Front half of a children's robot's head. It carries the touchscreen face and closes against the rear half.

Datum: seam plane, centre line, head's underside.
- Face plate: oval, 193 x 145 mm, 1.8 mm thick, leaning back 18°, its centre 42 mm before the seam at height 92.5. From that centre, its 5.4 mm bosses pass through at (±45, ±58) and (±89.5, 0), its camera window's 9 mm flange at (0, 57.5), its screen frame as 163 x 95 mm.
- A carrier clamps from behind, 4 mm under the plate's front.
- Rear half: 214 x 169 mm oval; 2.6 x 10 mm screws from behind at (±87, 134) and (±84, 29), heads 3.9 mm behind the seam, and at (0, 155.5), head 13 mm behind.
- Neck: 38 x 26 mm on the seam, tray resting at height 11.
- Ears: 37.6 mm sleeves under 42 mm rings, which sit 1.7 mm deep with their faces 220 mm apart; height 83.
- Sensor window: 10 mm, flange 12.6 mm, 55 mm before the seam, height 15, looking down and 24° forward.
- Toy drop tests. 50,000 a year.

The shell must hold a heavy screen through drops and show no screw in front, so it is a 2.2 mm ABS moulding with blind bosses that are screwed from behind. Four end 1.7 mm past the seam; the fifth reaches 9 mm past it to meet its deeper screw. Ribs tie them to the wall. These are 1 mm thick at the seam, and their draft brings them to 1.3 mm at the front of the crown, about 60% of the wall; starting at 2.4 mm, more than the wall itself, they would leave sink marks outside, most plainly on the crown. A lip of 1.7 mm lines up the two halves.

The face leans 18° against the mould's pull. A square-edged seat would lock at the bottom, so the seat's lower edge is bevelled by 21°. The plate lies flush in this seat on a 2.2 mm wall, which the carrier clamps from behind. Openings for screen, bosses and camera flare at 20°, so they also draw.

The sensor's hole is shut off between the mould halves, and its flange seat draws with the core, which saves a slide. Half the neck's opening and half of each ear's seat lie on the seam, so those parts are trapped on closing.

CAD program (CadQuery, mm):

```python
"""Head front. y = 0 is the seam, and the face looks to -y. z counts from the table: the head's underside lies at z = 128."""

import math
import cadquery as cq

WIDTH = 220
HEIGHT = 297
WALL = 2.2
RIB = 1.3
DRAFT, CORE_DRAFT = 0.75, 0.6
PLAY = 0.15  # between mouldings
LIP = 1.7  # the lip and four of the five screw bosses reach so far past the seam
BOSS = 5.4
PILOT = 2.05
CORNER, ROOT = WALL / 2, 0.6  # inside radii: between walls, and at the roots of ribs and bosses
VESTIGE = 0.6  # room left for a gate's stub
HEAD_Z, HEAD_BOTTOM, HEAD_HALF = 209, 128, 107
HEAD_FULL = 2.6  # 2 is an ellipse, more is squarer: at the seam
FACE_Y, FACE_Z, FACE_TILT = -42, 220.5, 18
RIM_HALF, RIM_HIGH, RIM_FULL, RIM_ROUND = 101, 76.5, 2.75, 2.5
HEAD_SCREWS = [(s * x, z) for x, z in ((87, 262), (84, 157)) for s in (1, -1)]
EAR_Z, EAR_TOP, EAR_FOOT, EAR_FOOT_X = 211, 22.5, (31, 37), 97
EAR_RING = 42
EAR_SLEEVE = 37.6
EAR_T = 1.7
EAR_GATE = 2, 0.9  # wide and deep, at the back of the ring's rim
HANDLE_SCREW_Z = 283.5
HANDLE_JOINT_Y = 9
CHIN_AT, CHIN_D, CHIN_WALL = 0.84, 10, 1.2  # the chin window lies at this part of the way from seam to rim
FACE = cq.Plane(
    origin=(0, FACE_Y, FACE_Z),
    xDir=(1, 0, 0),
    normal=(0, -math.cos(math.radians(FACE_TILT)), math.sin(math.radians(FACE_TILT))),
)
PLATE_HALF, PLATE_HIGH, PLATE_FULL, PLATE_T = 96.5, 72.3, 2.8, 1.8
PLATE_GATE = 7, 1.1  # wide and deep, at the back of its top edge
SCREEN = (155, 87)
CAMERA_V = 57.5
CAMERA_CONE = 9.4
FOAM_WEB = 3.5
FACE_BOSSES = [(s * u, v) for u, v in ((45, 58), (89.5, 0), (45, -58)) for s in (1, -1)]
NECK = (38, 26)
NECK_ROUND = 3
NECK_TAPER = 3
DECK_Z = 125.6
TRAY_Z = 139
SEAT_X = 33


def slope(angle):
    return math.tan(math.radians(angle))


def toward(x=0, y=0, z=0):
    """A place whose z points along the shell's pull, from the seam to the wall."""
    return cq.Location(cq.Plane(origin=(x, y, z), xDir=(1, 0, 0), normal=(0, -1, 0)))


def on_face(u=0, v=0, w=0):
    """A place on the leaning face, w in front of it."""
    return cq.Location(FACE) * cq.Location((u, v, w))


def turn(angle):
    return cq.Location((0, 0, 0), (0, 0, 1), angle)


def placed(solid, *places):
    """Copies of a solid at those places."""
    return cq.Workplane().newObject([solid.moved(place) for place in places])


def oval(half, up, down, full, count=36):
    """A closed curve between an ellipse (full = 2) and a rectangle, starting at the bottom."""
    points = []
    for k in range(count):
        s, c = math.sin(math.tau * k / count), -math.cos(math.tau * k / count)
        r = (abs(s) ** full + abs(c) ** full) ** (-1 / full)
        points.append(cq.Vector(half * s * r, (up if c > 0 else down) * c * r, 0))
    edge = cq.Edge.makeSpline(points, periodic=True, parameters=[float(k) for k in range(count + 1)])
    return cq.Wire.assembleEdges([edge])


def boss(d, length, draft=DRAFT):
    """Round, d across at z = 0, growing by the draft over its length (shrinking, if the draft is negative)."""
    return cq.Solid.makeCone(d / 2, d / 2 + length * slope(draft), length)


def pilot(d, deep):
    """A cored hole for a thread-forming screw, from z = 0, with a lead-in and draft."""
    r = d / 2
    return (
        cq.Workplane("XZ")
        .polyline([(0, 0), (r + 0.3, 0), (r, 0.3), (r - deep * slope(CORE_DRAFT), deep), (0, deep)])
        .close()
        .revolve(360, (0, 0), (0, 1))
        .val()
    )


def block(wide, high, length, radius=0.0, draft=DRAFT):
    """A rib, pad or pocket, wide x high at z = 0 with corners of that radius, growing by the draft over its length."""
    ends = []
    for z, more in ((0, 0), (length, length * slope(draft))):
        end = cq.Workplane("XY", origin=(0, 0, z)).rect(wide + 2 * more, high + 2 * more).val()
        ends.append(end.fillet2D(radius + more, end.Vertices()) if radius else end)
    return cq.Solid.makeLoft(ends, True)


def beyond_face(w):
    """All that lies further out than w from the face."""
    return cq.Solid.makeBox(600, 600, 100, cq.Vector(-300, -300, 0)).moved(on_face(w=w))


def webs(screws, centre_z, start):
    """Ribs that tie the screw bosses to the wall beside them."""
    rib = block(12, 1, 45, draft=CORE_DRAFT)  # grows to 1.3 at the front of the crown, 60% of the wall, against sink marks
    return placed(
        rib,
        *[
            toward(x, start, z) * turn(math.degrees(math.atan2(z - centre_z, x))) * cq.Location((6, 0, 0))
            for x, z in screws
        ],
    )


def brow(t, inset=0.0):
    """The front shell's section at t, from the seam (0) to the face's rim (1): its plane leans back as it goes."""
    tilt, ease = math.radians(FACE_TILT * t), 0.3 * t + 0.7 * t * abs(t)
    rise = RIM_HIGH * math.cos(math.radians(FACE_TILT))
    up, down = ((seam + (rise - seam) * ease) / math.cos(tilt) for seam in (HEIGHT - HEAD_Z, HEAD_Z - HEAD_BOTTOM))
    plane = cq.Plane(
        origin=(0, FACE_Y * t, HEAD_Z + (FACE_Z - HEAD_Z) * ease),
        xDir=(1, 0, 0),
        normal=(0, -math.cos(tilt), math.sin(tilt)),
    )
    section = oval(
        HEAD_HALF + (RIM_HALF - HEAD_HALF) * ease - inset,
        down - inset,
        up - inset * (1 + 0.1 * t),
        HEAD_FULL + (RIM_FULL - HEAD_FULL) * ease,
    )
    return section.moved(cq.Location(plane) * turn(180))


def skull(inset=0.0):
    """The head's egg in front of the seam."""
    return cq.Workplane(obj=cq.Solid.makeLoft([brow(t, inset) for t in (-0.2, 0, 0.2, 0.4, 0.6, 0.8, 1)]))


def ear_cone(hand, inset):
    """The cone that rises from the head to an ear; inside, it ends at the floor that the ear clasps."""
    sections = []
    for x in (EAR_FOOT_X - 6, WIDTH / 2 - (EAR_T + inset) * (inset > 0)):
        t = (WIDTH / 2 - x) / (WIDTH / 2 - EAR_FOOT_X)
        long, high = (EAR_TOP + (r - EAR_TOP) * t - 1.35 * inset for r in EAR_FOOT)
        plane = cq.Plane(origin=(hand * x, 0, EAR_Z), xDir=(0, 0, 1), normal=(hand, 0, 0))
        sections.append(oval(long, high, high, 2).moved(cq.Location(plane) * turn(90)))
    return cq.Solid.makeLoft(sections, True)


def new_edges_of(part, body, other):
    """The edges along which the first body meets the other."""
    def on(shells, edge):
        point = cq.Vertex.makeVertex(*edge.positionAt(0.37).toTuple())
        return any(shell.distance(point) < 0.02 for shell in shells)

    first, second = body.shells().vals(), other.shells().vals()
    return part.edges().filter(lambda e: on(first, e) and on(second, e))


def head_skin(inset=0.0):
    skin = skull(inset)
    if inset:
        skin = skin.cut(beyond_face(-PLATE_T - inset))
    else:
        skin = skin.faces("%PLANE").faces("<Y").edges().fillet(RIM_ROUND)
    return skin.union(ear_cone(1, inset)).union(ear_cone(-1, inset))


def head_lip(inset):
    """The head's outline at the seam, left out at the ears and the neck: what lies outside the room is the lip."""
    outline = oval(HEAD_HALF - inset, HEIGHT - HEAD_Z - inset, HEAD_Z - HEAD_BOTTOM - inset, HEAD_FULL)
    ears = (
        cq.Workplane("XZ")
        .pushPoints([(HEAD_HALF, EAR_Z), (-HEAD_HALF, EAR_Z)])
        .rect(30, 2 * (EAR_FOOT[1] - 4 + inset))
        .extrude(2 * LIP, both=True)
    )
    neck = (
        cq.Workplane("XZ")
        .center(0, HEAD_BOTTOM)
        .rect(2 * (SEAT_X + 3 + inset), 30)
        .extrude(2 * LIP, both=True)
    )
    lip = cq.Solid.extrudeLinear(outline, [], cq.Vector(0, 0, LIP)).moved(toward(0, LIP, HEAD_Z))
    return cq.Workplane(obj=lip).cut(ears).cut(neck)


def chin_plane():
    """On the underside of the front shell, z outward."""
    before, here, after = (brow(CHIN_AT + step).positionAt(0.5) for step in (-0.02, 0, 0.02))
    return cq.Plane(origin=here, xDir=(1, 0, 0), normal=cq.Vector(1, 0, 0).cross(after - before))


def chin_opening():
    """The window's hole, and the shallow seat of its flange, which draws with the core."""
    inner = cq.Location(chin_plane()) * cq.Location((0, 0, -CHIN_WALL))
    seat = boss(CHIN_D + 2.8, 1.6, 66).moved(inner * cq.Location((0, 0, 0), (1, 0, 0), 180))
    hole = cq.Solid.makeCylinder((CHIN_D + 0.1) / 2, CHIN_WALL + 1).moved(inner)
    return cq.Workplane(obj=seat).union(hole).cut(beyond_face(-PLATE_T - WALL - 0.1))


def neck_opening(more=PLAY):
    """Square enough to key head and body; its ends taper from the seam, for the moulds."""
    half, deep = NECK[0] / 2 + more, NECK[1] / 2 + more
    corner = half - deep * slope(NECK_TAPER)
    return (
        cq.Workplane("XY", origin=(0, 0, DECK_Z - 3))
        .polyline([(half, 0), (corner, deep), (-corner, deep), (-half, 0), (-corner, -deep), (corner, -deep)])
        .close()
        .extrude(TRAY_Z - DECK_Z + 2)
        .edges("|Z and (>Y or <Y)")
        .fillet(NECK_ROUND + more)
    )


def neck_seat():
    """Ribs on the head's floor that carry the neck's tray."""
    return placed(block(RIB, 14, 50), *[toward(s * SEAT_X, 0, TRAY_Z - 7) for s in (1, -1)])


def ear_seats():
    def pin(d, length, x):
        return cq.Workplane("YZ", origin=(x, 0, EAR_Z)).circle(d / 2).extrude(length)

    floor = WIDTH / 2 - EAR_T
    return (
        pin(EAR_RING + 2 * PLAY, 5, floor)
        .union(pin(EAR_RING + 2 * VESTIGE, EAR_GATE[1] + 0.15, floor))  # a groove for the stub of the ring's gate
        .union(pin(EAR_SLEEVE + 2 * PLAY, 5, floor - WALL - 1))
        .mirror("YZ", union=True)
    )


def plate_blank(more, top):
    """The face plate's oval, bevelled behind, and most at the bottom, so that its leaning seat draws from the mould."""
    sizes = (PLATE_HALF, 9), (PLATE_HIGH, DRAFT), (PLATE_HIGH, FACE_TILT + 3)
    sections = [
        oval(*[size + more + w * slope(bevel) for size, bevel in sizes], PLATE_FULL).moved(cq.Location((0, 0, w)))
        for w in (-PLATE_T, top)
    ]
    return cq.Solid.makeLoft(sections, True)


def plate_gate_room():
    """Behind the top edge of the plate's seat, the wall falls back along the pull and clears the stub of the plate's gate.."""
    return (
        cq.Workplane("YZ")
        .polyline([
            (PLATE_HIGH - 1, -PLATE_T),
            (PLATE_HIGH + 0.1 + PLATE_T * slope(FACE_TILT - DRAFT), -PLATE_T),
            (PLATE_HIGH + 0.1, 0),
            (PLATE_HIGH - 1, 0),
        ])
        .close()
        .extrude(PLATE_GATE[0] / 2 + 1, both=True)
        .val()
    )


def make_head_front():
    screws = [toward(x, LIP, z) for x, z in HEAD_SCREWS]
    handle_screw = toward(0, HANDLE_JOINT_Y, HANDLE_SCREW_Z)

    room = head_skin(WALL).faces("%PLANE").faces("<Y").edges().fillet(CORNER)
    ribs = neck_seat()
    room = new_edges_of(room.cut(ribs), room, ribs).fillet(ROOT)
    room = (
        room.cut(placed(boss(BOSS, 60, CORE_DRAFT), *screws))
        .cut(placed(boss(BOSS, 35, CORE_DRAFT), handle_screw))
        .cut(webs([*HEAD_SCREWS, (0, HANDLE_SCREW_Z)], HEAD_Z, 0))
    )

    shell = (
        head_skin()
        .intersect(cq.Workplane("XY").box(600, 300, 600).translate((0, -150, 150)))
        .union(head_lip(WALL / 2 + 0.05))
        .cut(room)
        .union(placed(boss(BOSS, HANDLE_JOINT_Y, CORE_DRAFT), handle_screw))
        .cut(placed(pilot(PILOT, 18), handle_screw))
        .cut(placed(pilot(PILOT, 16), *screws))
        .cut(placed(plate_blank(PLAY, 1), on_face()))
        .cut(placed(plate_gate_room(), on_face()))
    )

    # openings under the face plate
    w = -PLATE_T - WALL - 0.2
    window = block(SCREEN[0] + 2 * FOAM_WEB + 1, SCREEN[1] + 2 * FOAM_WEB + 1, WALL + 1, 5, draft=20)
    shell = (
        shell.cut(placed(window, on_face(w=w)))
        .cut(placed(boss(BOSS + 0.4, WALL + 1, 20), *[on_face(u, v, w) for u, v in FACE_BOSSES]))
        .cut(placed(boss(CAMERA_CONE + 0.2, WALL + 1, 20), on_face(0, CAMERA_V, w)))
    )
    return shell.cut(ear_seats()).cut(neck_opening()).cut(chin_opening())


result = make_head_front()
```
